On the ram of a small press, a load cell needs a seat that passes the force on and shields the cell from knocks at its sides.

- Datum: the ram plate's top face, on the ram's axis.
- The cell's foot is 14 mm above the datum. Its body is 50 mm across and 34 high, and a 34 mm neck ends 52 mm above the foot. A lock nut sits on the neck and is turned with a spanner.
- An M10 thread comes up through the ram plate into the cell and clamps everything together.
- The cell's cable leaves at the back, 12 mm above the foot.
- Guide rods either side leave 120 mm between them, and their bushes 108 mm from 63 mm above the datum; there is 80 mm of height over the ram plate.
- Press force 1800 N, downward.
- One per machine, 40 a year.

The force only has to cross a 14 mm gap, so the seat is a solid floor of that thickness. Between the cell's 50 mm foot and the 11 mm screw hole there are 1870 mm² in contact, and 1800 N press on them with 1 N/mm². Aluminium is ample, and keeps the moving ram light.

Walls on the two sides turn the floor into a channel. I mill it from one block of 6061, 92 x 50 mm and 61 high. The walls are 18 mm thick and 56 mm apart, which leaves 3 mm beside the cell's body, so no force can leak past it. Front and back stay open, and the cable goes straight out.

The walls stop 47 mm above the cell's foot. They cover the body, but end 5 mm below the lock nut, so a spanner swings over them. Each guide rod is 14 mm away.

The model, in OpenSCAD:

```openscad
// Cell cage. Heights count from the press's table: the datum, the ram plate's top face, is at z = 354.

$fn = 96;

clearance_10 = 11;
ram_top = 354;
cage_top = 415;
cell_bottom = 368;
cage = [92, 50];
cell_width = 56;
eps = 0.01;

module block(x, y, z) {
    translate([-x / 2, -y / 2, z[0]])
        cube([x, y, z[1] - z[0]]);
}

module bore(d, z) {
    translate([0, 0, z[0]])
        cylinder(d = d, h = z[1] - z[0]);
}

difference() {
    block(cage[0], cage[1], [ram_top, cage_top]);
    block(cell_width, cage[1] + 2 * eps, [cell_bottom, cage_top + eps]);
    bore(clearance_10, [ram_top - eps, cell_bottom + eps]);
}
```
